- Four a year, to hold the ends of two hydraulic rams in their clevises. They must come out with hand tools for service.
- Datum: the outer side of the clevis where the pin goes in.
- The clevis is a round bar, 32 mm thick along the pin, with a 10 mm hole and a 14.4 mm slot in its middle.
- In the slot sits a rod end with a ball 14 mm wide and a 10 mm bore.
- Behind the clevis a DIN 6799 clip of size 8 keeps the pin in. It is 1 mm thick and needs a groove of 8 mm diameter.
- Load: 6.8 kN, reversing, at the relief pressure.
- Small swinging movements, indoors.

Shear is not the problem: 6,800 N over two sections of 78 mm² is 44 MPa. Bending is. The ball presses in the middle and the two 8.8 mm cheeks hold the ends, which gives about 6,800 / 8 × (14 + 2 × 8.8) = 27 N m, or 280 MPa in a 10 mm pin. S355 would leave little in hand against that, so the pin is turned from 42CrMo4.

The shank is 9.95 mm, a sliding fit that goes in and out by hand. A head of 15 mm, 3 mm thick, stops it on one side.

From head to groove there are 32.3 mm, which leaves 0.3 mm of end play on the 32 mm clevis. The groove is 8 mm across and 1.05 mm wide for the clip. It lies outside the cheek, where the pin no longer bends, and 3 mm of shank beyond it backs the clip.

CAD program (CadQuery, mm):

```python
"""Middle clevis pin. Z runs along it from the tip beyond the clip, at z = 0, to the head. The brief's datum, where the head meets the clevis, lies at z = 36.35."""

import cadquery as cq

EDGE = 0.5  # lead-in chamfer of turned pieces

pin = 10
clevis_d = 32
groove, thick = 8, 1  # DIN 6799: groove, thickness
PIN_PLAY = 0.05

diameter = pin - PIN_PLAY
tip = 3
groove_width = thick + 0.05
shank = tip + groove_width + clevis_d + 0.3

body = (
    cq.Workplane("XY")
    .circle(diameter / 2)
    .extrude(shank)
    .faces("<Z")
    .edges()
    .chamfer(EDGE)
)

head = (
    cq.Workplane("XY", origin=(0, 0, shank))
    .circle((pin + 5) / 2)
    .extrude(3)
    .edges("%CIRCLE")
    .chamfer(EDGE)
)

clip_groove = (
    cq.Workplane("XY", origin=(0, 0, tip))
    .circle(pin)
    .circle(groove / 2)
    .extrude(groove_width)
)

result = body.cut(clip_groove).union(head)
```
